This pinion spins on a fixed, hardened 1.5 mm pin in a servo's gear train and carries a larger wheel that drives it. Heights are from the deck it stands on.

- The wheel: bore 2.2 mm, 0.8 mm thick, unhardened stainless, upper face at z = 1.0. It must be held without a key against 36 mN m.
- The driven gear: 38 teeth, module 0.3, 20 degrees, shift −0.5, hardened, from z = 1.2 to 2.4, at a centre distance of 7.05 mm.
- Above, a thrust washer for the next gear rests on this pinion, its lower face at z = 2.45.
- End play on the deck: 0.05 mm.
- Stall load 26 N on a tooth, both directions; about 4,100 rpm; greased.
- Play on the pin reaches the output, so keep it under 0.03 mm.

Make 3,000 a year.

From the centre distance, 47 teeth in all less 38 leaves 9. A profile shift of +0.5 module avoids undercut at that count. It also raises the root to 2.25 mm, which leaves 0.37 mm of steel round the bore.

The flanks are small and meet a hardened gear, so I use 16MnCr5, hobbed and case-hardened. A hob couldn't cut these teeth close to a 12 mm wheel, so the wheel is separate and pressed on a spigot.

The spigot is ground to 2.222 mm, 0.022 over the wheel's bore. It is 0.95 mm long against the wheel's 0.8, so its end runs on the deck and the wheel stays clear. The teeth are 1.45 mm long, for the driven gear's 1.2 mm and some end play.

The bore is reamed before hardening and lapped to 1.508 mm after pressing, which corrects what both steps do to it and leaves 0.008 mm on the pin, or 0.024 mm at most. Chamfers of 0.1 mm suit the thin walls.

The model, in CadQuery:

```python
"""Second pinion, spigot down; z = 0 is the spigot's end, 0.05 mm above the deck."""

import math
import cadquery as cq

MESH_2 = (0.3, 9, 38, 1.2)
PRESSURE_ANGLE = 20
BACKLASH = 0.01
SHIFT, TOPPING = 0.5, 0.1  # in modules: + on pinions and - on wheels; the pinions' tips are turned down for a land
GEAR_BORE = 1.508  # lapped; with the teeth's backlash the output has 0.5 degrees of play
GEAR_BREAK = 0.1
PRESS_2 = 0.022
PINION_2_L, WHEEL_1_BORE, SPIGOT_2_L = 1.45, 2.2, 0.95


def polar(r, angle):
    return (r * math.cos(angle), r * math.sin(angle))


def tip_d(module, count, shift):
    return module * (count + 2 + 2 * shift - 2 * TOPPING * (shift > 0))


def teeth(module, count, shift, z=0, backlash=BACKLASH):
    """Outline of an involute spur gear with a tooth on +x."""
    pressure = math.radians(PRESSURE_ANGLE)
    pitch_r, tip_r = module * count / 2, tip_d(module, count, shift) / 2
    base_r, root_r = pitch_r * math.cos(pressure), pitch_r + (shift - 1.25) * module
    involute = lambda angle: math.tan(angle) - angle
    thick = module * (math.pi / 2 + 2 * shift * math.tan(pressure)) - backlash
    half = lambda r: thick / (2 * pitch_r) + involute(pressure) - involute(math.acos(min(base_r / r, 1)))
    foot_r = max(base_r, root_r)
    mid_r = foot_r + 0.4 * (tip_r - foot_r)
    step = math.tau / count
    outline = cq.Workplane("XY", origin=(0, 0, z)).moveTo(*polar(root_r, -half(foot_r)))
    for k in range(count):
        turn = k * step
        if foot_r > root_r:
            outline = outline.lineTo(*polar(foot_r, turn - half(foot_r)))
        outline = (
            outline.threePointArc(polar(mid_r, turn - half(mid_r)), polar(tip_r, turn - half(tip_r)))
            .threePointArc(polar(tip_r, turn), polar(tip_r, turn + half(tip_r)))
            .threePointArc(polar(mid_r, turn + half(mid_r)), polar(foot_r, turn + half(foot_r)))
        )
        if foot_r > root_r:
            outline = outline.lineTo(*polar(root_r, turn + half(foot_r)))
        outline = outline.threePointArc(
            polar(root_r, turn + step / 2), polar(root_r, turn + step - half(foot_r))
        )
    return outline.close()


mesh = MESH_2
length = PINION_2_L
spigot_d = WHEEL_1_BORE + PRESS_2
spigot_l = SPIGOT_2_L
lead_in = GEAR_BREAK

pinion = (
    cq.Workplane("XY")
    .circle(spigot_d / 2)
    .extrude(spigot_l)
    .union(teeth(*mesh[:2], SHIFT, spigot_l).extrude(length))
    .faces(">Z")
    .workplane(origin=(0, 0, 0))
    .hole(GEAR_BORE)
)

# both edges of the spigot's end, then the bore's edge at the toothed end
result = (
    pinion.faces("<Z")
    .edges()
    .chamfer(lead_in)
    .faces(">Z")
    .edges(cq.selectors.NearestToPointSelector((0, 0, spigot_l + length)))
    .chamfer(lead_in)
)
```
